Design the handle of a rack power plug, the part that a hand pinches and pulls. Distances run back from the rear face of the plug's hard shroud, which is 28.2 x 20.2 mm.

1. A hard spigot projects from that face: 20.8 x 12.8 mm for 2 mm, then a bead of 22.4 x 14.4 mm to 4 mm. Its two edges on the earth side have chamfers of 4.3 mm.
2. Behind it lies a PVC block, 20 x 11.4 mm, from 4 to 32 mm, with chamfers of 4.2 mm on the earth side and two 2.6 mm holes beneath. It shows through three openings in the spigot's first 2 mm.
3. A PVC-jacketed cord, 9.3 mm across, leaves the block on the centre line.
4. The hand pulls with up to 50 N. The cord pulls with 133 N straight, or 30 N sideways at 60 °C.
5. Room: 31 x 23 mm, and 55 mm long.
6. The earth side must be plain to see.
7. 500,000 a year.

Everything under this handle but the spigot is PVC, so a PVC overmould fuses to block and jacket and needs no clamp. It is the second shot.

The body is 25.6 x 17.6 mm and 35 mm long, a skin of about 3 mm over the block. It is 1.3 mm smaller than the shroud on each side, so the mould halves can shut on the shroud's rear face. Chamfers of 5.2 mm mark the earth side. The front rim fills the spigot's groove and fuses to the PVC in the three openings, which stops it rolling out under a side pull. Plugs of PVC fill the block's two holes.

A collar, 17.4 mm across, runs on to 45 mm. The handle so holds 13 mm of jacket, and 133 N gives 133 / (π x 9.3 x 13) = 0.35 MPa. Steel pins that centre the cord leave 1.8 mm holes there. Three ribs above and below, 0.7 mm high, give the fingers a hold.

The model, in CadQuery:

```python
"""C14 grip.

y runs back from the plug's mating face, so the shroud's rear face is at y = 20; z points to the earth side.
"""

from math import radians, sqrt, tan
import cadquery as cq

PVC_DRAFT = 1
GATE_STUB = 0.5  # how far a trimmed gate may stand proud
EDGE_R, KEY_R = 2.4, 1.2
RIB_L, RIB_W, RIB_H, RIB_PITCH = 15.6, 1.6, 0.7, 5.1
COLLAR_HOLE_D, COLLAR_HOLE_PITCH, COLLAR_HOLE_BACK, COLLAR_CONE = 1.8, 5, 4.5, 0.3
SHROUD_L = 20
GRIP, GRIP_END, GRIP_RIB = (25.6, 17.6, 5.2), 55, 36
GRIP_COLLAR_D, GRIP_L = 17.4, 65
SPIGOT, SPIGOT_END, SPIGOT_R = (22.4, 14.4, 4.3), 24, 3  # carries the seam 9 mm round from a live pin to the hand
GROOVE_L, GROOVE_DEPTH = 2, 0.8  # round the spigot; the grip's rim locks in it
PREMOULD, PREMOULD_END, PREMOULD_R = (20, 11.4, 4.2), 52, 2
PEG_D, PEG_L, PEG_PITCH, PEG_Y = 2.6, 4, 14.4, 46.5  # holes beside the jacket, into which the grip keys
BARREL_Y = SPIGOT_END + 1
CORD_D = 9.3
BARE_L, STRAIGHT_L, FAN_L = 6.5, 1, 12


def both_sides(*right):
    """The corners of a symmetric outline, from its right half."""
    return [*right, *[(-x, z) for x, z in reversed(right)]]


def keyed(size, corner_r, start, length, side_draft=0, grow=0):
    """A prism of the six-sided section; side_draft leans its sides in from the parting line."""
    w, h, key = size[0] / 2 + grow, size[1] / 2 + grow, size[2]
    lean, parting = tan(radians(side_draft)), [(w, 0)] if side_draft else []
    corners = both_sides((w - h * lean, -h), *parting, (w - (h - key) * lean, h - key), (w - key, h))
    return (
        cq.Workplane("XZ", origin=(0, start, 0))
        .polyline(corners).close()
        .extrude(-length)
        .edges("|Y").filter(lambda e: e.Center().z > 1).fillet(KEY_R)
        .edges("|Y and <Z").fillet(corner_r)
    )


def rounded_block(size, start, end, radius):
    """A PVC block with key chamfers, parted at mid height; it butts on the shroud, and is cut flat there."""
    w, h, key = size
    front = start - 1
    half = (
        cq.Workplane("XY", origin=(0, (front + end) / 2, 0))
        .rect(w, end - front)
        .extrude(h / 2, taper=PVC_DRAFT)
        .cut(cq.Workplane("XY", origin=(0, front, 0)).box(2 * w, 2, 2 * h))
    )

    def rounded(body):
        """Half a block, with all edges rounded but those at the shroud and the parting line."""
        return body.edges().filter(lambda e: e.Center().y > start + 1 and e.Center().z > 0.1).fillet(radius)

    upper = rounded(half.edges("|Y and >Z").chamfer(key))
    lower = rounded(half).rotate((0, 0, 0), (0, 1, 0), 180)
    return upper.union(lower)


def collar(d, start, end):
    """The round cord entry, with the holes of the pins that centre the cord in the mould."""
    entry = (
        cq.Workplane("XY")
        .polyline([(0, start), (d / 2, start), (d / 2, end - COLLAR_CONE), (CORD_D / 2, end), (0, end)]).close()
        .revolve(360, (0, 0, 0), (0, 1, 0))
    )
    holes = (
        cq.Workplane("XY", origin=(0, end - COLLAR_HOLE_BACK, 0))
        .rarray(COLLAR_HOLE_PITCH, 1, 2, 1)
        .circle(COLLAR_HOLE_D / 2)
        .extrude(d / 2, both=True)
    )
    return entry.cut(holes)


def rib():
    """A round-ended cross rib."""
    r = RIB_W / 2
    s, q = RIB_L / 2 - r, r * sqrt(0.5)
    return (
        cq.Workplane("XY")
        .moveTo(-s - r, 0)
        .threePointArc((-s - q, q), (-s, r))
        .lineTo(s, r)
        .threePointArc((s + q, q), (s + r, 0))
        .close()
        .revolve(360, (0, 0, 0), (1, 0, 0))
    )


def spigot_form():
    """The grooved spigot behind the shroud."""
    groove = keyed(SPIGOT, SPIGOT_R - GROOVE_DEPTH, SHROUD_L, GROOVE_L, PVC_DRAFT, -GROOVE_DEPTH)
    bead = keyed(SPIGOT, SPIGOT_R, SHROUD_L + GROOVE_L, SPIGOT_END - SHROUD_L - GROOVE_L)
    return groove.union(bead)


def premould_form():
    """The first shot pots the crimps and ties the jacket to the shroud, so that the grip is a skin of about 3 mm."""
    pegs = (
        cq.Workplane("XY", origin=(0, 0, -PREMOULD[1] / 2))
        .pushPoints(both_sides((PEG_PITCH / 2, PEG_Y)))
        .circle(PEG_D / 2)
        .extrude(PEG_L, taper=PVC_DRAFT)
    )
    return rounded_block(PREMOULD, SPIGOT_END, PREMOULD_END, PREMOULD_R).cut(pegs)


def grip_form():
    grip = rounded_block(GRIP, SHROUD_L, GRIP_END, EDGE_R)
    grip = grip.union(collar(GRIP_COLLAR_D, GRIP_END - 2 * EDGE_R, GRIP_L))
    # Three cross ribs above and below
    for k in range(3):
        for side in (1, -1):
            z = side * (GRIP[1] / 2 + RIB_H - RIB_W / 2)
            grip = grip.union(rib().translate((0, GRIP_RIB + k * RIB_PITCH, z)))
    return grip


# Room for the most that is left of the premould's gate; the PVC closes round the real stub
PREMOULD_GATE_D = 2.4
stub = (
    cq.Workplane("YZ", origin=(PREMOULD[0] / 2, (SPIGOT_END + PREMOULD_END) / 2, 0))
    .circle(PREMOULD_GATE_D / 2 + 0.1)
    .extrude(GATE_STUB, both=True)
)

# The cord's jacket, from where the cores fan out of it
jacket_y = BARREL_Y + BARE_L + STRAIGHT_L + FAN_L
jacket = cq.Workplane("XZ", origin=(0, jacket_y, 0)).circle(CORD_D / 2).extrude(-(GRIP_L - jacket_y))

result = grip_form().cut(spigot_form()).cut(premould_form()).cut(stub).cut(jacket)
```
